Two hardened ball nuts, 4 mm apart on one axis, must not turn against each other, or their preload is lost; this key locks them against 7.8 N m, from a thrust of 9,770 N at 5 mm lead. It lies in a round-ended keyway that runs across both nuts, 20.4 mm long and 4.98 mm wide, with its floor 16.7 mm from the axis, and a housing bore of 20 mm radius closes over it. Between the nuts a spacer passes 0.1 mm below the keyway's floor. On the bench, out of the housing, a fitter has to draw the key outward without damage to the nuts; 1,000 a year.

Any looseness here would let the nuts creep, so the key is 5 mm wide, 0.02 mm tight in its keyway. It is milled from C45 and its sides are ground to suit, because the hardened keyway can no longer be corrected.

It is 20 mm long with round ends, which leaves 0.2 mm free at each end so that only the sides grip. At 3 mm high, its upper edges reach a radius of 19.86 mm and stay just inside the housing, which therefore keeps it in.

A tight key with no exposed end needs a way out. An M2.5 thread runs through its middle: a screw turned in bears on the spacer and lifts the key. The hole leaves 2.5 × 3 mm of section, and 7.8 N m at 18.2 mm radius gives 429 N, or 57 MPa in shear.

The model, in CadQuery:

```python
"""Link key. Z = 0 is its underside, on the keyway's floor 16.7 mm from the nuts' axis; Z points outward, X along the axis."""

import cadquery as cq

KEY_L = 20
KEY_W = 5
KEY_H = 3
JACK_D = 2.5

key = (
    cq.Workplane("XY")
    .slot2D(KEY_L, KEY_W)
    .extrude(KEY_H)
    .faces(">Z")
    .workplane(origin=(0, 0, KEY_H))
    .hole(JACK_D)
)

result = key
```
